On the back of a wearer's finger lies a soft tube, 4 mm in diameter, with a control wire sliding in it. When the wire pushes with up to 23 N, it tries to bow away from the finger. Design the ring that keeps tube and finger together on the first phalanx, between knuckle and middle joint.

The finger is 19 mm thick there, and the next wearer's may differ a little. About 15 mm of its length is free for the ring. Take 20 N as the lift on it. The tube must not be pinched, or the wire binds. The therapist puts the ring on and takes it off, and it touches skin. The product has two of this size, so 40 a year.

A ring that fits several fingers and opens without tools suggests hook-and-loop tape. With hooks on one face and loops on the other, a single strip closes on itself at any girth. The loops go inside, on skin and tube. The hooks face out, where they can rub the next finger, so the tape must be a kind with low, blunt hooks.

The strip is 10 mm wide, within the 15 mm that are free, and 1 mm thick. It goes once round finger and tube together and then laps about half a turn under the finger, so it is about 100 mm long. The lap is some 31 mm, and 31 x 10 mm² at 0.1 N/mm² holds about 31 N. Beside the tube the ring's two sides slant, at 60 and 52 degrees from level, so the lift of 20 N puts 20 / (sin 60° + sin 52°) = 12 N in each, well below what the lap holds.

Over the tube the tape makes a bump of 5 mm inner radius, wider than the tube's 2 mm, so it bridges the tube and doesn't squeeze it from the sides. Round the finger it sits 0.2 mm tight. It is cut to length by laser.

The model, in FreeCAD:

```python
"""Large phalanx ring."""

import math
import FreeCAD as App
import Part
from FreeCAD import Vector

TUBE_D = 4
TAPE_W, TAPE_T, LAP_GAP, SQUEEZE = 10, 1, 0.05, 0.2
PHALANX_SIZES = {"small": 7, "medium": 8.5, "large": 9.5}


def sin(degrees):
    return math.sin(math.radians(degrees))


def cos(degrees):
    return math.cos(math.radians(degrees))


def tape_course(pulleys, lead=0, tail=0):
    """The centre line of a tape laid round pulleys (u, v, radius; positive to the left, 0 at a free end).
    Gives its steps as (start, heading, length, radius, turn); lead and tail are its lengths on the first and last pulley."""
    runs = []
    for (u0, v0, r0), (u1, v1, r1) in zip(pulleys, pulleys[1:]):
        span = math.hypot(u1 - u0, v1 - v0)
        runs.append((math.degrees(math.atan2(v1 - v0, u1 - u0) - math.asin((r1 - r0) / span)), math.sqrt(span ** 2 - (r1 - r0) ** 2)))
    steps = []
    for k, (u, v, r) in enumerate(pulleys):
        before = runs[k - 1][0] if k else runs[0][0] - (math.degrees(lead / r) if r else 0)
        after = runs[k][0] if k < len(runs) else runs[-1][0] + (math.degrees(tail / r) if r else 0)
        if r:
            turn = math.copysign((math.copysign(1, r) * (after - before)) % 360, r)
            steps.append((Vector(u + r * sin(before), 0, v - r * cos(before)), before, math.radians(turn) * r, r, turn))
        if k < len(runs):
            steps.append((Vector(u + r * sin(after), 0, v - r * cos(after)), after, runs[k][1], 0, 0))
    return steps


def phalanx_ring_course(size):
    """Back-to-back tape, once round finger and tube, with a lap of about half a turn."""
    r = PHALANX_SIZES[size] - SQUEEZE
    return tape_course([(0, 0, -(r + TAPE_T / 2)), (0, PHALANX_SIZES[size] - 0.9, -(TUBE_D + 1 + TAPE_T / 2)), (0, 0, -(r + 1.5 * TAPE_T + LAP_GAP))], 4.1 * r, 4 * r)


size = "large"
course = phalanx_ring_course(size)
width = TAPE_W
thickness = TAPE_T


def left(angle):
    return Vector(-sin(angle), 0, cos(angle))


def edge(step, side, share):
    start, heading, length, r, turn = step
    if r:
        return start + left(heading) * r + left(heading + turn * share) * (side * thickness / 2 - r)
    return start + Vector(cos(heading), 0, sin(heading)) * (length * share) + left(heading) * (side * thickness / 2)


# out along one side of the tape, across its end and back along the other
edges = []
for side, steps, shares in ((1, course, (0, 0.5, 1)), (-1, course[::-1], (1, 0.5, 0))):
    for step in steps:
        first, middle, last = [edge(step, side, share) for share in shares]
        if step[3]:
            edges.append(Part.Arc(first, middle, last).toShape())
        else:
            edges.append(Part.LineSegment(first, last).toShape())
    edges.append(Part.LineSegment(last, edge(steps[-1], -side, shares[-1])).toShape())

profile = Part.Face(Part.Wire(edges))
profile.translate(Vector(0, -width / 2, 0))

result = profile.extrude(Vector(0, width, 0))
Part.show(result)
```
